Two upright columns guide a carriage whose wheels squeeze them together from outside. Flat ties across the columns keep them parallel. Two of the ties also carry equipment: one a cable chain, the other a switch bracket. Design one tie that serves both places.

Datum: the tie's middle. Both fittings lie to the same side of it.
- Columns: 40 mm wide, 240 mm between centres, each with a central slot that takes M6 nuts.
- Chain end: two 4.5 mm holes, level, 24 mm apart, centred 75 mm to that side.
- Switch bracket: two 4.5 mm holes, one 10 mm above and one 10 mm below the datum, 33 mm to that side.
- Both fittings sit on the face toward the columns.
- A hinge begins 23 mm above the datum.
- The wheels press inward with up to 255 N, along a line 20 mm from the tie's face toward the columns; the chain weighs about 10 N.
- 600 a year, indoors.

One blank with both hole patterns serves both places, so the shop makes 600 of one part and the fitter can't mix up two.

It is a 280 x 45 x 6 mm plate of aluminium 6061-T6. The length covers both columns, and the 22.5 mm half-height stays under the hinge. Strength isn't the issue: 255 N over 45 x 6 mm is 1 MPa. The wheels press 23 mm from the plate's mid-thickness, so they also bend it with 5.9 N m, which adds 22 MPa; 6061-T6 yields at about 240 MPa.

What counts is that the columns can't turn against the tie, so each gets two M6 screws, 22 mm apart. Their holes are countersunk, which centres the screws at 240 mm and leaves the outside flush.

The 6 mm thickness comes from the four M4 threads: it gives them one and a half diameters, so the fittings need no nuts.

The outline is laser-cut, with 4 mm corner chamfers; the holes are drilled and tapped.

The model, in CadQuery:

```python
"""Tapped tie."""

import cadquery as cq

BOTH = (-1, 1)
CLEAR = {3: 3.4, 4: 4.5, 5: 5.5, 6: 6.6, 8: 9.0}
P40 = 40
MAST_Y = 135
MAST_W = 280
COLUMN_Y = (MAST_W - P40) / 2
TIE_H = 45
TIE_T = 6
TIE_CORNER = 4
TIE_SCREWS = 11
CHAIN_Y = 60
SENSOR_HOLES = 10

TIE_HOLES = [(s * COLUMN_Y, t * TIE_SCREWS) for s in BOTH for t in BOTH]
TIE_FITTINGS = [(CHAIN_Y - MAST_Y + s * 12, 0) for s in BOTH] + [(-33, s * SENSOR_HOLES) for s in BOTH]  # chain end, switch plate


def make_cross_tie():
    return (
        cq.Workplane("YZ")
        .rect(MAST_W, TIE_H)
        .extrude(TIE_T)
        .edges("|X")
        .chamfer(TIE_CORNER)
        .faces(">X")
        .workplane()
        .pushPoints(TIE_HOLES)
        .cskHole(CLEAR[6], 2.24 * 6, 90)  # ISO 10642
    )


result = (
    make_cross_tie()
    .faces(">X")
    .workplane()
    .pushPoints(TIE_FITTINGS)
    .hole(4)  # M4
)
```
